Torches and grippers bolt to the end of our 6 kg welding robot through this part. The front must follow ISO 9409-1-40-4-M6: Ø50 outside, a Ø25 centring recess, four M6 threads on a 40 mm circle and a 6 mm pin hole on the same circle.

Take the front face as the datum. The last reducer's output lies 10 mm behind it. That output is a Ø50 face with a Ø25 recess, 3 mm deep, and eight M3 threads on a 40 mm circle. Nothing may stand out of the front face.

Torque peaks at 23 N m. Colleges will change tools often, with students doing the work, near weld spatter. Wrist zeroing needs a visible reference on the rim. Plan on 400 pieces a year.

Students will screw tools on and off for years, so the M6 threads need steel. I take C45, turned and then drilled, and blackened.

The disc is Ø50 × 10 and fills the space to the reducer. The M6 holes go right through it, but their threads end 8 mm deep. A Ø24.98 spigot, 2 mm long, centres it in the output's recess. The front recess is Ø25 and 6.5 mm deep, which leaves 5.5 mm of metal behind it.

The reducer's face closes the back of the M6 holes. With threads right through, a tool screw that enters more than 10 mm would press on that face. At 10 N m it would push with some 8 kN, against 2 × 3 kN from the M3 screws on either side, and force the flange off. So I end the threads at 8 mm, which is 1.3 diameters and ample in steel, and leave the last 2 mm at the drill's 5 mm, but for what the tap's lead cuts there. That lead must be short, of two threads at most. A screw that is too long then jams in the flange itself and doesn't reach the reducer. It still leaves the tool loose, so tool screws may enter 7 mm at most, which is 1.2 diameters and stops 1 mm short of the last full thread; the manual must say so, and each tool must come with screws of the right length.

Tool threads and reducer screws share the 40 mm circle. I turn the eight M3 screws by 22.5°, so they fall between the M6 threads and the pin hole, with about 1.8 mm of metal beside each counterbore. The heads lie 0.5 mm under the face.

Friction holds 8 × 3 kN × 0.12 × 0.02 m = 58 N m against 23. A small groove in the rim is the zero mark.

CAD program (build123d, mm):

```python
"""Tool flange."""

import math
from typing import NamedTuple
from build123d import *

X, Y, Z = Vector(1, 0, 0), Vector(0, 1, 0), Vector(0, 0, 1)
SHOULDER_X, SHOULDER_Z = 110, 395
UPPER_ARM, OFFSET, FOREARM, HAND = 625, 125, 695, 90
LEAN, RISE = 38.5, 40.5
WORLD = Location()
SHOULDER = Pos(SHOULDER_X, 0, SHOULDER_Z)
ARM = SHOULDER * Rot(0, -90 - LEAN, 0)  # x along the upper arm
ARM_END = ARM * Pos(UPPER_ARM, 0, 0)
ELBOW = ARM_END * Rot(0, 90 + LEAN - RISE, 0)  # on J3, x along the forearm
ROLL = ELBOW * Pos(0, 0, OFFSET)  # on J4
FORK = ROLL * Pos(FOREARM, 0, 0)  # on the wrist centre
WRIST = FORK * Rot(0, RISE, 0)  # x along J6
LEAD_IN = 0.5
DRILL_POINT = 140
PITCH = {3: 0.5, 4: 0.7, 5: 0.8, 6: 1, 8: 1.25, 10: 1.5, 16: 1.5, 20: 1.5, 25: 1.5}  # fine from M16
TAP_DRILL = {3: 2.5, 4: 3.3, 5: 4.2, 6: 5, 8: 6.8, 10: 8.5, 16: 14.5, 20: 18.5, 25: 23.5}
CLEARANCE = {3: 3.4, 4: 4.5, 5: 5.5, 6: 6.6, 8: 9, 10: 11}
COUNTERBORE = {3: 6, 4: 8, 5: 10, 6: 11, 8: 15, 10: 18}
SLIP = 0.02
MARK_WIDTH = 3


def facing(frame, way, x=0.0, y=0.0, z=0.0, across=None):
    """A place on a face of a link; its z points the way that the face looks."""
    return frame * Plane((x, y, z), x_dir=across or (Y if abs(way.X) == 1 else X), z_dir=way).location


def polar(radius, angle):
    return radius * math.cos(math.radians(angle)), radius * math.sin(math.radians(angle))


def ring(count, circle, start=0.0):
    return [polar(circle / 2, start + k * 360 / count) for k in range(count)]


def corners(width, height):
    return [(i * width / 2, j * height / 2) for i, j in ((1, 1), (-1, 1), (-1, -1), (1, -1))]


class Holes(NamedTuple):
    """Drilled holes, from the face at `at` downward."""

    name: str
    at: Location
    spots: list
    d: float
    depth: float
    thread: int = 0
    tap: float = 0
    sink: tuple = ()  # counterbore above the face: diameter, height
    through: bool = False
    reamed: bool = False
    point: float = DRILL_POINT
    mouth: float = 0  # a countersink of 90 degrees: its diameter at `at`


class Seat(NamedTuple):
    """A round bore or spot face that rises from its floor at `at`."""

    name: str
    at: Location
    d: float
    height: float
    fit: bool = False  # a register: finished, with a lead-in at its mouth
    spots: list = [(0, 0)]
    spigot: tuple = ()  # left standing in the middle: diameter, height
    lead: float | None = None

    @property
    def chamfer(self):
        return LEAD_IN * self.fit if self.lead is None else self.lead


class Flat(NamedTuple):
    """A milled face at `at`."""

    name: str
    at: Location
    length: float
    width: float
    height: float = 12
    corner: float = 10


class Track(NamedTuple):
    """A milled groove with round ends, on an arc about `at` and to either side of its x."""

    name: str
    at: Location
    radius: float
    angle: float  # from the middle to the centre of either end
    width: float
    height: float


class Screws(NamedTuple):
    """Cap screws whose heads bear at `at`, and which clamp `grip` millimetres."""

    name: str
    size: int
    length: int
    grip: float
    at: Location
    spots: list

    def places(self):
        return [self.at * Pos(*spot) for spot in self.spots]

    @property
    def title(self):
        return self.name.partition(",")[0]

    def clear(self, sink=0.0, depth=None):
        bore = (COUNTERBORE[self.size], sink) if sink else ()
        return Holes(self.title, self.at, self.spots, CLEARANCE[self.size], depth or self.grip, sink=bore, through=True)

    def tapped(self, through=0.0, deeper=0.0):
        return threads(self.title, self.at * Pos(0, 0, -self.grip), self.spots, self.size, self.length - self.grip + deeper, through)


def threads(name, at, spots, size, engaged, through=0.0):
    tap = through or math.ceil(2 * (engaged + 1.6 * PITCH[size])) / 2
    return Holes(name, at, spots, TAP_DRILL[size], through or tap + math.ceil(4 * PITCH[size]) / 2, size, tap, through=bool(through))


def dowels(name, at, spots, d, depth):
    return Holes(name, at, spots, d, depth, reamed=True)


def zero_mark(at, length, height):
    """One of the two grooves that stand in line when an axis is at zero."""
    return Flat("zero mark", at, length, MARK_WIDTH, height, MARK_WIDTH / 2)


class Round(NamedTuple):
    """A turned shape along z: rows of (diameter, from, to), outside and inside."""

    outer: list
    inner: list = []


FLANGE_AT = facing(WRIST, X, HAND)
TOOL_FLANGE = Round([(25 - SLIP, -12, -10), (50, -10, 0)], [(25, -6.5, 0)])  # ISO 9409-1-40-4-M6
FLANGE_SCREWS = Screws("Flange screw", 3, 12, 6.5, FLANGE_AT * Pos(0, 0, -3.5), ring(8, 40, 22.5))


def outline(points):
    """A closed sketch through the points; a third number rounds that corner."""
    if sum(a[0] * b[1] - b[0] * a[1] for a, b in zip(points, [*points[1:], points[0]])) < 0:
        points = points[::-1]
    with BuildSketch() as sketch:
        Polygon(*(p[:2] for p in points), align=None)
        for p in points:
            if len(p) > 2:
                fillet(sketch.vertices().sort_by_distance((*p[:2], 0))[0], p[2])
    return sketch.sketch


def rectangle(width, height, radius, x=0.0, y=0.0):
    if 2 * radius >= height:
        return Pos(x, y) * slot(width, height)
    return outline([(x + u, y + v, radius) for u, v in corners(width, height)])


def slot(length, width):
    with BuildSketch() as sketch:
        SlotOverall(length, width)
    return sketch.sketch


def spin(points, at=WORLD, mode=Mode.ADD):
    """Revolves (radius, z) points about the z of `at`."""
    return revolve(at * (Plane.XZ * outline(points)), Axis(at.position, Plane(at).z_dir), mode=mode)


def flank(rows, inside=False, lead=LEAD_IN):
    """The (radius, z) line of rows of diameters, with a lead-in on each edge that stands out."""
    way, points = -1 if inside else 1, []
    for k, (d, start, end) in enumerate(rows):
        for z, other, along in ((start, rows[k - 1] if k else None, 1), (end, rows[k + 1] if k + 1 < len(rows) else None, -1)):
            proud = way * (d - other[0]) / 2 if other else 2 * lead
            size = min(lead, (end - start) / 4) if proud >= 2 * lead else 0
            points += [(d / 2 - way * size, z), (d / 2, z + along * size)][::along] if size else [(d / 2, z)]
    return points


def section_of(shape, lead=LEAD_IN):
    """Half the section of a Round."""
    start, end = shape.outer[0][1], shape.outer[-1][2]
    inner = shape.inner
    if inner and inner[0][1] > start:
        inner = [(0, start, inner[0][1]), *inner]
    if inner and inner[-1][2] < end:
        inner = [*inner, (0, inner[-1][2], end)]
    line = [(0, z) if r <= lead else (r, z) for r, z in flank(inner, True, lead)] if inner else [(0, start), (0, end)]
    axis = [k for k, (r, z) in enumerate(line) if r == 0]
    line = [p for k, p in enumerate(line) if k not in axis[1:-1]]
    return flank(shape.outer, lead=lead) + line[::-1]


def tool_of(feature):
    """What a feature takes away at one spot, in its own place."""
    with BuildPart() as tool:
        if isinstance(feature, Flat):
            extrude(rectangle(feature.length, feature.width, feature.corner), feature.height)
        elif isinstance(feature, Track):
            with BuildSketch():
                with BuildLine(mode=Mode.PRIVATE) as middle:
                    CenterArc((0, 0), feature.radius, -feature.angle, 2 * feature.angle)
                SlotArc(middle.edge(), feature.width)
            extrude(amount=feature.height, dir=Z)
        elif isinstance(feature, Seat):
            r, top = feature.d / 2, feature.height
            floor = [(0, feature.spigot[1]), *flank([(feature.spigot[0], -2, feature.spigot[1])])[:1:-1], (feature.spigot[0] / 2, 0)] if feature.spigot else [(0, 0)]
            mouth = [(r, top - feature.chamfer), (r + feature.chamfer, top)] if feature.chamfer else [(r, top)]
            spin([*floor, (r, 0), *mouth, (0, top)])
        else:
            r, over = (feature.thread or feature.d) / 2, 1.5
            head = [(0, feature.sink[1]), (feature.sink[0] / 2, feature.sink[1]), (feature.sink[0] / 2, 0), (r, 0)] if feature.sink else [(0, over), (r, over)]
            if feature.mouth:
                head = [(0, over), (feature.mouth / 2 + over, over), (r, r - feature.mouth / 2)]
            if feature.through:
                spin([*head, (r, -feature.depth - over), (0, -feature.depth - over)])
            else:
                core = [(r, -feature.tap), (feature.d / 2, -feature.tap)] if feature.thread else []
                spin([*head, *core, (feature.d / 2, -feature.depth), (0, -feature.depth - feature.d / 2 / math.tan(math.radians(feature.point / 2)))])
    return tool.part


def machine(features, place=WORLD):
    """Cuts the features out of the part in hand, which sits at `place` in the robot."""
    for feature in features:
        at, tool = place.inverse() * feature.at, tool_of(feature)
        spots = feature.spots if isinstance(feature, (Holes, Seat)) else [(0, 0)]
        add([at * Pos(*spot) * tool for spot in spots], mode=Mode.SUBTRACT)


TOOL_FLANGE_HOLES = [  # ISO 9409-1-40-4-M6
    FLANGE_SCREWS.clear(3.5),
    threads("tool screws", FLANGE_AT, ring(4, 40, 45), 6, 6)._replace(depth=11),  # drilled through but tapped 8 deep, so that no screw reaches the reducer
    dowels("tool pin", FLANGE_AT, ring(1, 40, 90), 6, 7),
    zero_mark(FLANGE_AT * Pos(26.5, 0, -3.5), 5, 4),
]
shape = TOOL_FLANGE
features = TOOL_FLANGE_HOLES
place = FLANGE_AT
lead = LEAD_IN

with BuildPart() as piece:
    spin(section_of(shape, lead))
    machine(features, place)

result = piece.part
```
